The root of a toy robot's left gripping arm turns 14.5° inward and 12.1° outward on a carrier's 6 mm sleeve, between faces at z = 69.9 and 84.2; x runs from the pivot toward the robot's midplane, y backward, z up. It meshes with a partner 32 mm away, of module 0.8 and 16 mm pitch radius, and a 6.2 mm coil spring at z = 77.3 hooks on at (4, -6.7) and pulls it shut with 6 to 53 N; to open it, a 6 mm roller, 2.8 mm wide, at x = 12.5, y = 6.6 sinks 15 mm from z = 88.7, with an even force wanted. The arm is fixed from outside by two 2 mm screws along x at y = -16.5 and -23.5, z = 69, against a face at x = -12, a 4.3 mm column at (-2, 8) can serve as the stop, a finger must not get in through the slot above the arm, which is 22.6 mm high when the carrier is down, and we need 100,000 a year. The upper face has a recess up to z = 87.1 from x = 7.7 inward, between y = -4.4 and 8. In front the lower face ends at y = -4.6 and the upper one at y = -7.7, and outside both end at about x = -5, with 4.5 mm corners. The root also steadies the rear corner of a gripped basket: with the arm at 0°, the basket's side stands at x = -6.6 at z = 72.5, leans out 3.1° toward the top and runs back to y = -23.5, where the corner's rounding begins.

Open, the spring pulls with 53 N at a 7.4 mm lever, 0.39 N m, and any give in this piece costs opening at the arm's tip. So it is moulded in nylon with 30% glass, which is stiff and takes the screws' threads.

The roller bears on a curved wall round the pivot, whose back is twisted so that contact stays across the roller's full width. Its slope eases from 52° to 11° off vertical: the thrust grows to 0.39 / 0.0125 = 31 N, but the downward force needed then is only about 6 N before friction. The ramp's last 2 mm take up play.

Five teeth cover the 26.6° swing, at 9° a tooth. They are set a quarter pitch off centre, so that they mesh with the partner's when both arms stand at the same angle.

A 7 mm high stub takes the arm. A lug meets the column at 12.1° and spares the spring. A thin curved wall rises to z = 91.3 and closes the slot to about 4 mm when the carrier is down.

CAD program (FreeCAD, mm):

```python
"""Left sector."""

import math
import FreeCAD as App
import Part
from FreeCAD import Vector

FINE_DRAFT = 0.6
PLAY = 0.1
PILOT_D = 1.65
BACKLASH = 0.06  # taken off each tooth
LIFT, RAMP_RUN, GRIP_SHUT, GRIP_OPEN = 22, 15, -14.5, 12.1
OVERRUN = 2  # the end of the ramp's run takes up the play and the give of the mouldings under the spring, so that the arms really reach their stop
PIVOT_X, PIVOT_Y, SLEEVE_D, SECTOR_HUB_D = 16, 50, 6, 9
SECTOR_Z = 70
SECTOR_FACE = 3.5
LID_Z = 84.2
COLUMN, COLUMN_D, COLUMN_TOP = (18, 58), 4.1, 81
RACK_MODULE = 0.8
SECTOR_TEETH = 40
NOSE_X = 3.5
NOSE_Y = 56.6
NOSE_Z = 88.7
NOSE_R = 3
RAMP_IN, RAMP_OUT, RAMP_FRONT, RAMP_TOP, RAMP_IDLE, RAMP_EASE, RAMP_LIP = 11.1, 14.95, -0.5, 86.8, 0.3, 5, 1.2
SHUTTER_IN, SHUTTER_OUT, SHUTTER_TOP, SHUTTER_FROM, SHUTTER_TO = 8, 10.2, 91.3, -84, 0
SPRING_POST = (4, 6.7)
SPRING_POST_D = 3
SPRING_Z = 77.3
STUB_IN, STUB_OUT, STUB_LOW, STUB_HIGH, STUB_FRONT, STUB_SCREWS_Y = 23.3, 28, 65.5, 72.5, 23, (26.5, 33.5)
SLEEVE_TOP = LID_Z + 1.4
BASKET_TOP = 45.8
BASKET_H = 56.5
BASKET_DRAFT = 3.1

ORIGIN, Z_AXIS = Vector(0, 0, 0), Vector(0, 0, 1)


def tan(degrees):
    return math.tan(math.radians(degrees))


def polar(r, degrees, centre=(0, 0)):
    return centre[0] + r * math.cos(math.radians(degrees)), centre[1] + r * math.sin(math.radians(degrees))


def bearing(a, b):
    return math.degrees(math.atan2(b[1] - a[1], b[0] - a[0]))


def outline(corners, z=0):
    """A wire at height z through corners (x, y), or (x, y, radius) where they are rounded."""
    points, turns = [Vector(c[0], c[1], z) for c in corners], []
    for k, (corner, p) in enumerate(zip(corners, points)):
        if len(corner) < 3:
            turns.append((p,))
            continue
        back, on = (points[k - 1] - p).normalize(), (points[(k + 1) % len(points)] - p).normalize()
        half, r = back.getAngle(on) / 2, corner[2]
        turns.append((p + back * (r / math.tan(half)), p + (back + on).normalize() * (r / math.sin(half) - r), p + on * (r / math.tan(half))))
    edges = []
    for here, after in zip(turns, turns[1:] + turns[:1]):
        if len(here) > 1:
            edges.append(Part.Arc(*here).toShape())
        edges.append(Part.makeLine(here[-1], after[0]))
    return Part.Wire(edges)


def rect(u0, u1, v0, v1):
    return [(u0, v0), (u1, v0), (u1, v1), (u0, v1)]


def prism(corners, start, end, draft=0):
    """The outline drawn along z from start to end, narrowing by the draft."""
    if not draft:
        return Part.Face(outline(corners, start)).extrude(Vector(0, 0, end - start))
    return Part.makeLoft([outline(corners, start), outline(shrunk(corners, abs(end - start) * tan(draft)), end)], True, True)


def shrunk(corners, by):
    """Counterclockwise corners, with every side moved inward."""
    moved = []
    for k, corner in enumerate(corners):
        before, p, after = [Vector(c[0], c[1], 0) for c in (corners[k - 1], corner, corners[(k + 1) % len(corners)])]
        come, go = (p - before).normalize(), (after - p).normalize()
        p = p + Z_AXIS.cross(come + go) * (by / (1 + come.dot(go)))
        # an outer corner's radius shrinks, an inner corner's grows
        moved.append((p.x, p.y) + tuple(r - math.copysign(by, come.cross(go).z) for r in corner[2:]))
    return moved


def post(at, d, start, end):
    """A round post or hole, d across at its start and narrowing by the draft."""
    length = end - start
    return Part.makeCone(d / 2, d / 2 - length * tan(FINE_DRAFT), length, Vector(at[0], at[1], start))


def boss(at, d, tip, root):
    """A boss, or the well for a screw's head, that is d across at its tip and widens toward its root."""
    return post(at, d + 2 * abs(tip - root) * tan(FINE_DRAFT), root, tip)


def turned(corners):
    """Corners (r, z) revolved about z."""
    points = [Vector(r, 0, z) for r, z in corners]
    return Part.Face(Part.makePolygon(points + points[:1])).revolve(ORIGIN, Z_AXIS, 360)


def teeth(module, count):
    """An involute gear's outline, 20 degrees, with a tooth on +x."""
    pitch, pressure = module * count / 2, math.radians(20)
    base, tip, root = pitch * math.cos(pressure), pitch + 0.95 * module, pitch - 1.25 * module
    low = max(base, root + 0.1)

    def half(r):
        roll = math.acos(min(base / max(r, low), 1))
        return math.degrees((math.pi * module / 2 - BACKLASH) / (2 * pitch) + math.tan(pressure) - pressure - math.tan(roll) + roll)

    edges = []
    for k in range(count):
        a = 360 * k / count
        up, down = ([Vector(*polar(r, a + s * half(r))) for r in (root, low, (low + tip) / 2, tip)] for s in (-1, 1))
        edges += [Part.makeLine(up[0], up[1]), Part.Arc(up[1], up[2], up[3]).toShape(), Part.makeLine(up[3], down[3]), Part.Arc(down[3], down[2], down[1]).toShape(),
                  Part.makeLine(down[1], down[0]), Part.makeLine(down[0], Vector(*polar(root, a + 360 / count - half(root))))]
    return Part.Face(Part.Wire(edges))


def basket_side(z):
    return BASKET_TOP / 2 - (LIFT + BASKET_H - z) * tan(BASKET_DRAFT)


PIVOTS = [(s * PIVOT_X, PIVOT_Y) for s in (-1, 1)]


def stub_pilots(start, end):
    return [Part.makeCylinder(PILOT_D / 2, end - start, Vector(start - PIVOT_X, y - PIVOT_Y, (STUB_LOW + STUB_HIGH) / 2), Vector(1, 0, 0)) for y in STUB_SCREWS_Y]


def ramp_line(run):
    """The line, about the right sector's pivot, on which its roller bears when it has sunk so far past the carrier; and the way backward from it.
    The ramp eases from 52 to 11 degrees as the spring pulls harder, so that the force that sinks the roller stays even. It is nowhere flat, so the rollers press the carrier down until the arms have shut."""
    swing, rate, lever = math.radians(GRIP_OPEN - GRIP_SHUT) / math.log(1 + RAMP_EASE), RAMP_EASE / (RAMP_RUN - OVERRUN - RAMP_IDLE), PIVOT_X - NOSE_X
    eased = 1 + rate * (run - RAMP_IDLE)
    grip, (forward, down) = GRIP_SHUT + math.degrees(swing * math.log(eased)), polar(NOSE_R, math.degrees(math.atan(lever * swing * rate / eased)))
    return App.Placement(ORIGIN, App.Rotation(Z_AXIS, -grip)) * App.Placement(Vector(-lever, NOSE_Y - PIVOT_Y - forward, NOSE_Z - run - down), App.Rotation())


def ramp():
    """A wall round the pivot whose back is twisted, so that the roller bears over its whole width. The lip at its foot stops the roller if something holds the carrier up."""
    lines = [ramp_line(run) for run in (-1, -0.3, 0.6, 2, 4, 6.5, 9.5, 12.5, RAMP_RUN, RAMP_RUN + 1.1)]
    lip = [lines[-1] * App.Placement(Vector(0, reach, -drop), App.Rotation()) for reach, drop in ((0, 0), (RAMP_LIP, RAMP_LIP), (RAMP_LIP + 0.05, 3))]
    behind = [Part.makeLoft([outline(rect(-4, 10, 0, 14)).transformed(place.toMatrix()) for place in places], True, ruled, False, 8) for places, ruled in ((lines, False), (lip, True))]
    draft = (RAMP_TOP - SECTOR_Z) * tan(FINE_DRAFT)
    wall = turned([(RAMP_IN, SECTOR_Z), (RAMP_OUT, SECTOR_Z), (RAMP_OUT - draft, RAMP_TOP), (RAMP_IN + draft, RAMP_TOP)])
    return wall.common(prism(rect(-RAMP_OUT - 1, -8, RAMP_FRONT, 10), SECTOR_Z, RAMP_TOP, FINE_DRAFT)).cut(behind)


def shutter():
    """It rises inside the chest, and keeps fingers out of the arm's slot while the arm is down."""
    wall = turned([(SHUTTER_IN, SECTOR_Z), (SHUTTER_OUT, SECTOR_Z), (SHUTTER_IN + 1.05, SHUTTER_TOP), (SHUTTER_IN + 0.22, SHUTTER_TOP)])
    span = [(0, 0), polar(20, SHUTTER_FROM), polar(20, (SHUTTER_FROM + SHUTTER_TO) / 2), polar(20, SHUTTER_TO)]
    return wall.rotated(ORIGIN, Z_AXIS, 90).common(prism(span, SECTOR_Z, SHUTTER_TOP, FINE_DRAFT))


def sector(phase):
    """The right arm's root, about its pivot: five teeth, the ramp, the spring's post, the stub for the arm, and a lug that meets the carrier's column when the arms are open."""
    pitch, spring = 360 / SECTOR_TEETH, (-SPRING_POST[0], -SPRING_POST[1])
    column = COLUMN_D / 2 + (COLUMN_TOP - SECTOR_Z) * tan(FINE_DRAFT)
    lug = bearing(PIVOTS[1], COLUMN) - math.degrees(math.asin(column / math.dist(PIVOTS[1], COLUMN))) - GRIP_OPEN
    top, inner, outer, tip = SECTOR_Z + SECTOR_FACE, STUB_IN - PIVOT_X, STUB_OUT - PIVOT_X, STUB_FRONT - PIVOT_Y
    toothed = [(0, 0), polar(20, 180 - (phase + 2.5) * pitch), polar(20, 180 - (phase - 2.5) * pitch)]
    heel = basket_side(STUB_HIGH) + 0.02 - PIVOT_X  # steadies the basket's rear corner
    stub = [(heel, tip, 0.3), (outer, tip, 0.6), (outer, -8, 3), (3, 0.5), (0, -2.5), (inner, -10.2, 1.5), (inner, tip + 6.5), (heel, tip + 5.5)]

    gear = teeth(RACK_MODULE, SECTOR_TEETH).rotated(ORIGIN, Z_AXIS, 180 - phase * pitch).translated(Vector(0, 0, SECTOR_Z)).extrude(Vector(0, 0, SECTOR_FACE))
    root = gear.common(prism(toothed, SECTOR_Z, top))
    web = [(0, 3), polar(RAMP_IN + 0.5, 153), polar(14.4, 160), polar(14.4, 200), (spring[0] - 1.5, spring[1] - 1.3), (spring[0] + 1.5, spring[1] - 1.3), (0, -3)]
    root = root.fuse(prism(web, SECTOR_Z, top)).removeSplitter()

    fan = Part.makeCylinder(SHUTTER_IN + 0.6, STUB_HIGH - SECTOR_Z, Vector(0, 0, SECTOR_Z), Z_AXIS, lug - SHUTTER_FROM - 1).rotated(ORIGIN, Z_AXIS, SHUTTER_FROM + 1)
    root = root.fuse([fan, shutter(), ramp()]).removeSplitter()
    root = root.fuse(post((0, 0), SECTOR_HUB_D, SECTOR_Z, LID_Z - PLAY)).removeSplitter()

    stub_foot = prism(stub, SECTOR_Z, STUB_LOW, FINE_DRAFT).cut(Part.makeCylinder(11 / 2, 20, Vector(0, 0, 60)))
    root = root.fuse([prism(stub, SECTOR_Z, STUB_HIGH), stub_foot]).removeSplitter()
    root = root.fuse(prism([(0, -2.4), (2.4, 0), (7.3, -4.9), (4.9, -7.3)], SECTOR_Z, top + 2)).removeSplitter()

    spring_rib = [(spring[0] - 0.3, spring[1] + 1), (spring[0] + 1.1, spring[1] - 0.2), (0.7, -0.6), (-0.7, 0.6)]
    root = root.fuse([post(spring, SPRING_POST_D, SECTOR_Z, LID_Z - 0.3), prism(spring_rib, top, SPRING_Z - 0.8)]).removeSplitter()

    bore = boss((0, 0), SLEEVE_D + PLAY, SLEEVE_TOP, SECTOR_Z - PLAY)
    return root.cut([bore] + stub_pilots(STUB_IN - 2, STUB_OUT + 1)).removeSplitter()


piece = sector(0.25)

result = piece.mirror(ORIGIN, Vector(1, 0, 0))
Part.show(result)
```
